- Two on each mower, so 1,000 a year.
- Presses a rubber flap against the deck's end lip, so that the flap stops stones thrown by the cutter.
- Datum: the middle one of eleven M6 threads in the lip, in a level row at 52 mm pitch.
- Lip: 3 mm steel, 565 mm wide, reaching 18 mm above and 18 mm below the row.
- Flap: 4 mm rubber, 558 mm wide. Its top edge is 16 mm above the row, and its slits begin 20 mm below it.
- Load: allow a 300 N pull where a tongue of the flap catches.
- Wet grass, mud and knocks from stumps.

Rubber held only under bolt heads tears at its holes, so the strip has to spread the clamping over the whole width. A flat bar does this, laser-cut from 3 mm S235 and powder-coated.

It is 558 mm long, like the flap. Its 32 mm height runs from the flap's top edge to 4 mm above the slits, so the tongues bend freely below it. Eleven 6.6 mm holes follow the threads. Between two bolts, 300 N in mid-span gives at most 300 × 52 / 4 = 3.9 N·m. On a 32 × 3 section that is 81 MPa, well inside the steel's 235.

The corners are rounded by 3 mm and the straight edges are broken by 0.3 mm on both faces, so the strip neither cuts the rubber nor the hand that cleans it.

CAD program (OpenSCAD, mm):

```openscad
// Clamp strip.

$fn = 96;

STRIP_L = 558;
STRIP_H = 32;
STRIP_T = 3;
STRIP_R = 3;
FLAP_BOLTS = 11;
FLAP_PITCH = 52;
FLAP_HOLES = [for (k = [0 : FLAP_BOLTS - 1]) [(k - (FLAP_BOLTS - 1) / 2) * FLAP_PITCH, 0]];
M6 = 6.6;
EDGE_BREAK = 0.3;  // on the cut edges of blanks that are too long for the tumbler
eps = 0.01;

module bore(d, z0, z1, places = [[0, 0]]) {
    for (p = places)
        translate([p[0], p[1], z0 - eps])
            cylinder(d = d, h = z1 - z0 + 2 * eps);
}

// A centred plate with its upright edges rounded by r and its outline chamfered on both faces.
module sheet(size, t, r, edge) {
    hull()
        for (x = [-1, 1], y = [-1, 1])
            translate([x * (size[0] / 2 - r), y * (size[1] / 2 - r), 0]) {
                cylinder(r = r - edge, h = t);
                translate([0, 0, edge])
                    cylinder(r = r, h = t - 2 * edge);
            }
}

difference() {
    sheet([STRIP_L, STRIP_H], STRIP_T, STRIP_R, EDGE_BREAK);
    // Round holes stay as cut.
    bore(M6, 0, STRIP_T, FLAP_HOLES);
}
```
